Three joints of a robot use the same plate between servo motor and gear housing: 900 a year. It centres the motor on the gears and keeps their grease in.

Datum: the housing's joint face, with the motor outside. The housing has a Ø136 bore 10 mm deep, and a Ø64 H6 bore between 20 and 27 mm inside that is in line with the reducer. Eight M6 threads are 80 mm from the axis, 15° to either side of each quarter.

The motor is 130 mm square, with a Ø110 pilot 6 mm high and a 12 mm flange. It is held by four M8 × 25 on Ø145, at 45°. Its flange must be 14 mm outside the joint face. A Ø40 gear sleeve on its shaft reaches 47 mm inside, at up to 3,500 rpm.

The motor weighs up to 8.9 kg and may lie level. Its brake holds 10 Nm.

Centring matters most, since the motor's pinion meshes directly with the reducer. A nose of 64.01 mm therefore goes into the Ø64 bore almost without play. The large spigot has 0.12 mm of play and only seals, with an O-ring in a groove. If both were tight they would fight each other.

Every fit is round, so the plate is turned from a 6061-T6 slug in two chuckings, then drilled and tapped on the mill. Aluminium is light and carries the motor's heat into the housing.

The nose is 28 mm long. Its tip holds a 40 × 52 × 7 shaft seal on the gear sleeve. The disc is Ø184 and 14 mm thick, so the motor's screws get 13 mm of thread. Their holes go right through, but come out beyond the spigot, outside the O-ring. The M6 heads are beside the motor's flat sides, so the plate stays on when the motor comes off.

The model, in FreeCAD:

```python
"""Motor plate."""

import math
import FreeCAD as App
import Part
from FreeCAD import Vector

LEAD_IN = 1
CLEARANCE = {3: 3.4, 4: 4.5, 5: 5.5, 6: 6.6, 8: 9, 16: 18}
BEARING_GRIP = 0.01
GROOVE_DEPTH = 1.5


def polar(radius, angle):
    return radius * math.cos(math.radians(angle)), radius * math.sin(math.radians(angle))


def ring(count, circle, start=0):
    """Evenly spaced places on a pitch circle."""
    return tuple(polar(circle / 2, start + 360 * k / count) for k in range(count))


BULKHEAD_BORE = 64
PLATE_D, PLATE_T, SPIGOT_D, SPIGOT_LENGTH = 184, 14, 136, 8
PLATE_NOSE, PLATE_PLAY = (BULKHEAD_BORE + BEARING_GRIP, 28), 0.12  # the nose centres the plate in the bulkhead; the spigot only seals, and has this play
PLATE_BORE = 46
PLATE_GROOVE = (-5, -2)
PLATE_BOLT_D = 6
PLATE_BOLT_SPOTS = tuple(polar(80, side + turn) for side in (0, 90, 180, 270) for turn in (-15, 15))
SEAL_D = 52
SEAL_WIDTH = 7

SERVO_PILOT_D, SERVO_PILOT = 110, 6
SERVO_BOLT_D = 8
SERVO_BOLT_SPOTS = ring(4, 145, 45)


def turned(points):
    """A solid of revolution about the Z axis, from (radius, height) corners."""
    corners = [Vector(r, 0, z) for r, z in points]
    face = Part.Face(Part.makePolygon(corners + corners[:1]))
    return face.revolve(Vector(0, 0, 0), Vector(0, 0, 1), 360)


def rod(d, start, end, spot=(0, 0)):
    return Part.makeCylinder(d / 2, end - start, Vector(spot[0], spot[1], start))


def bore(d, depth, z, lead=LEAD_IN, way=-1):
    """A bore from a face at height z, with its lead-in chamfer; way is -1 for down and 1 for up."""
    end = z + way * depth
    return turned(((0, z), (d / 2 + lead, z), (d / 2, z + way * lead), (d / 2, end), (0, end)))


rim, spigot, gland, nose, tip = PLATE_D / 2, (SPIGOT_D - PLATE_PLAY) / 2, SPIGOT_D / 2 - GROOVE_DEPTH, PLATE_NOSE[0] / 2, -PLATE_NOSE[1]
low, high = PLATE_GROOVE
plate = turned(((0, tip), (nose - LEAD_IN, tip), (nose, tip + LEAD_IN), (nose, -SPIGOT_LENGTH), (spigot - LEAD_IN, -SPIGOT_LENGTH), (spigot, LEAD_IN - SPIGOT_LENGTH),
                (spigot, low), (gland, low), (gland, high), (spigot, high), (spigot, 0), (rim, 0), (rim, PLATE_T - LEAD_IN), (rim - LEAD_IN, PLATE_T), (0, PLATE_T)))
plate = plate.cut(bore(SERVO_PILOT_D, SERVO_PILOT + 0.5, PLATE_T, 0.5))
plate = plate.cut(bore(SEAL_D, SEAL_WIDTH, tip, way=1))
plate = plate.cut(rod(PLATE_BORE, tip, PLATE_T))

holes = [rod(CLEARANCE[PLATE_BOLT_D], 0, PLATE_T, spot) for spot in PLATE_BOLT_SPOTS]
holes += [rod(SERVO_BOLT_D, 0, PLATE_T, spot) for spot in SERVO_BOLT_SPOTS]
plate = plate.cut(holes)

result = plate
Part.show(result)
```
